- Inside the connector box of a robot's base, this part holds the encoder backup supply and anchors the cable bundle, so that no twist reaches the connectors.
- Datum: inner face and centre of the box's rear plate; x forward, u level, v up.
- The plate has 3.4 mm holes at u −40, v ±31, and a 5.5 mm hole for an earth stud at u −40, v 0.
- Carries a circuit board, 42 × 36 mm, with M3 screws at 34 × 28 mm.
- Carries a two-cell holder, 32 × 36 mm, with two M3 screws 22 mm apart.
- The bundle is 24 mm thick and runs forward at u −41, v −30. A 7.6 mm cable tie must grip it 85 mm from the plate. Beyond the tie it twists 170° each way.
- Everything enters through an opening 120 × 92 mm. The nearest socket body begins at u −24.
- A round wall ends the box 61 mm from the plate. The bundle leaves under it, through a way that spans u −62 to −16 and has its roof at v −14.
- Yearly need: 300.

Board, cells and bundle all have to come out with the rear plate, so one bracket carries them. It is 3 mm DC01, laser-cut, bent once and zinc-plated. M3 threads in 3 mm have six pitches, so the M3 screws need no loose nuts.

The leg stands upright and square to the plate at u = −56, 4 mm inside the opening's edge. It is 78 mm high, enough for the board above the cell holder, and 56 mm deep. The foot is 25 mm wide and ends 7 mm short of the socket body. It has two M3 threads and a clearance hole for the earth stud.

From the leg's lower corner an 18 mm tongue runs on to 94 mm from the plate. A notch 9 mm long and 2 mm deep on each side, centred at 85 mm, keeps the tie from sliding when the bundle twists. The tie and the leads bear on the tongue's cut edges. Left sharp, these would cut into them as the bundle twists, so all the tongue's edges are broken by 0.4 mm, before plating so that the zinc covers the break. The program notes the break and doesn't draw it.

CAD program (CadQuery, mm):

```python
"""Battery bracket. Its x is the brief's x, its y points down (-v), and its z is u + 56."""

import math
import cadquery as cq

CLEARANCE = {3: 3.4, 4: 4.5, 5: 5.5, 6: 6.6, 8: 9, 10: 11, 12: 13.5}


def corners_of(du, dv, centre=(0, 0)):
    return [(centre[0] + a * du / 2, centre[1] + b * dv / 2) for a, b in ((-1, -1), (1, -1), (1, 1), (-1, 1))]


TONGUE = 18  # all its edges are broken by 0.4 before plating, for the tie and the leads; the break is not drawn
TONGUE_NECK = 14
TIE_NOTCH = 9
BASE_TIE = (-124, 36)
BASE_PARTING = 10
BOX_BACK = -209
BOX_TOP = 122
BOX_MIDDLE = (BASE_PARTING + BOX_TOP) / 2
BRACKET, BRACKET_Y, BRACKET_TOE, BRACKET_LEG, BRACKET_HALF = 3, -56, -31, 56, 39
BRACKET_SPOTS, EARTH_SPOT = [(-40, BOX_MIDDLE - 31), (-40, BOX_MIDDLE + 31)], (-40, BOX_MIDDLE)
BOARD_CENTRE, HOLDER_CENTRE = (BOX_BACK + 33, BOX_MIDDLE + 20), (BOX_BACK + 35, BOX_MIDDLE - 20)
BOARD_SPOTS, HOLDER_SPOTS = corners_of(34, 28), [(0, -11), (0, 11)]


def tongue(tie_x, y=0):
    """The corners of a tongue along +x, notched for a tie."""
    side = [
        (tie_x - TIE_NOTCH / 2, TONGUE),
        (tie_x - TIE_NOTCH / 2, TONGUE_NECK),
        (tie_x + TIE_NOTCH / 2, TONGUE_NECK),
        (tie_x + TIE_NOTCH / 2, TONGUE),
        (tie_x + TIE_NOTCH, TONGUE),
    ]
    return [(x, y - wide / 2) for x, wide in side] + [(x, y + wide / 2) for x, wide in side[::-1]]


def on_foot(spots):
    return [(BOX_MIDDLE - z, y - BRACKET_Y) for y, z in spots]


on_leg = [
    (centre[0] - BOX_BACK + u, BOX_MIDDLE - centre[1] + v)
    for centre, spots in ((BOARD_CENTRE, BOARD_SPOTS), (HOLDER_CENTRE, HOLDER_SPOTS))
    for u, v in spots
]
tie = tongue(BASE_TIE[0] - BOX_BACK, BOX_MIDDLE - BASE_TIE[1])
t = BRACKET
height = BRACKET_TOE - BRACKET_Y

# the leg and its tongue, up to the bend
leg = (
    cq.Workplane("XY")
    .polyline([
        (2 * t, -BRACKET_HALF),
        (BRACKET_LEG, -BRACKET_HALF),
        (BRACKET_LEG, tie[0][1]),
        *tie,
        (2 * t, BRACKET_HALF),
    ])
    .close()
    .extrude(t)
)
leg = (
    leg.edges("|Z")
    .edges(cq.selectors.BoxSelector(
        (BRACKET_LEG - 1, -BRACKET_HALF - 1, -1), (BRACKET_LEG + 1, BRACKET_HALF + 1, t + 1)
    ))
    .fillet(3)
)
leg = (
    leg.edges("|Z")
    .edges(cq.selectors.BoxSelector(
        (tie[0][0] - 1, -BRACKET_HALF - 1, -1), (tie[4][0] + 1, BRACKET_HALF + 1, t + 1)
    ))
    .fillet(0.8)
)

# the bend and the foot
middle = math.sqrt(0.5)
foot = (
    cq.Workplane("XZ", origin=(0, BRACKET_HALF, 0))
    .moveTo(0, 2 * t)
    .lineTo(0, height)
    .lineTo(t, height)
    .lineTo(t, 2 * t)
    .threePointArc((2 * t - t * middle, 2 * t - t * middle), (2 * t, t))
    .lineTo(2 * t, 0)
    .threePointArc((2 * t - 2 * t * middle, 2 * t - 2 * t * middle), (0, 2 * t))
    .close()
    .extrude(2 * BRACKET_HALF)
)

# holes made after cutting and bending
leg_holes = cq.Workplane("XY").pushPoints(on_leg).circle(3 / 2).extrude(t)
foot_holes = cq.Workplane("YZ").pushPoints(on_foot(BRACKET_SPOTS)).circle(3 / 2).extrude(t)
earth_hole = cq.Workplane("YZ").pushPoints(on_foot([EARTH_SPOT])).circle(CLEARANCE[5] / 2).extrude(t)

result = leg.union(foot).cut(leg_holes).cut(foot_holes).cut(earth_hole)
```
